Rain and hose water must stay out where a sheet cover closes over the flat rim of an outdoor robot's body. Each robot has two such joints, so 120 seals are needed a year.

Datum: the middle of the body on the rim's top face; x outward to the end, z up, in mm.

- The rim's outer edge runs through (152, -251), (369.4, -251), (451, -169.4), (451, 169.4), (369.4, 251) and (152, 251). A bulkhead closes the open side at x 152.
- The cover's skirt leans inward at 45° as it rises. At z 0 its inner face passes 1.2 to 1.6 mm outside the rim's edge.
- Blocks and ribs on the rim start 7 mm inside that edge. Up to x 190, a bent sheet comes to 4.5 mm from it at z 4.
- The cover comes off for service, and the seal stays on the rim.

The skirt is a sloping face, so the seal has to be squeezed at its upper outer corner, not flat from above. Soft foam does that with little force on a thin cover.

I make the strip 4 mm high. At that height the 45° skirt has come in by 4 mm and overlaps the strip by 2.4 to 2.8 mm. At the bottom it still has its gap, so the cover does not scrape the foam off the rim as it comes down.

The strip is 5 mm wide, which leaves 2 mm to the blocks inside it. Near the bulkhead the bent sheet presses into it by half a millimetre, which soft foam allows. It follows the rim's edge in one piece, a U that ends at the bulkhead. No butt joint lies at a corner, where water would find it. It is cut flat from foam sheet and bonded to the rim.

CAD program (FreeCAD, mm):

```python
"""Deck gasket."""

import FreeCAD as App
import Part
from FreeCAD import Vector

TUB_T = 3
TUB_SIDE, TUB_END, TUB_CUT = 205, 427, 95
TUB_TOP = 429
SILL_Z = TUB_TOP + TUB_T
SILL_W, SILL_CORNER, SILL_END, FOAM_T = 46, 59, 24, 4
DECK_IN = 152
Z = Vector(0, 0, 1)


def prism(corners, high, z, radius):
    points = [Vector(x, y, z) for x, y in corners]
    solid = Part.Face(Part.makePolygon(points + points[:1])).extrude(Z * high)
    upright = [e for e in solid.Edges if e.BoundBox.ZLength > high / 2]
    return solid.makeFillet(radius, upright)


def inset(corners, by):
    """An anticlockwise outline with each edge moved in by its own amount."""
    by, out = by if isinstance(by, list) else [by] * len(corners), []
    for k, here in enumerate(corners):
        n0, n1 = (Z.cross(Vector(*b) - Vector(*a)).normalize() for a, b in ((corners[k - 1], here), (here, corners[(k + 1) % len(corners)])))
        det = n0.cross(n1).z
        out.append((here[0] + (by[k - 1] * n1.y - by[k] * n0.y) / det, here[1] + (by[k] * n0.x - by[k - 1] * n1.x) / det))
    return out


def octagon(x, y, cut):
    return [(cut - x, -y), (x - cut, -y), (x, cut - y), (x, y - cut), (x - cut, y), (cut - x, y), (-x, y - cut), (-x, cut - y)]


TUB_OUTLINE = octagon(TUB_END, TUB_SIDE, TUB_CUT)
SILL_OUTLINE = inset(TUB_OUTLINE, [-SILL_W, -SILL_CORNER, -SILL_END, -SILL_CORNER] * 2)


def make_deck_gasket():
    """Foam round the rim's edge, which the cover's skirt squeezes. The rim's top face, z 0 in the brief, lies at z 432 here"""
    gasket = prism(SILL_OUTLINE, FOAM_T, SILL_Z, 2)
    gasket = gasket.cut(prism(inset(SILL_OUTLINE, 5), FOAM_T, SILL_Z, 2))
    return gasket.common(Part.makeBox(400, 600, FOAM_T + 2, Vector(DECK_IN, -300, SILL_Z - 1)))


result = make_deck_gasket()
Part.show(result)
```
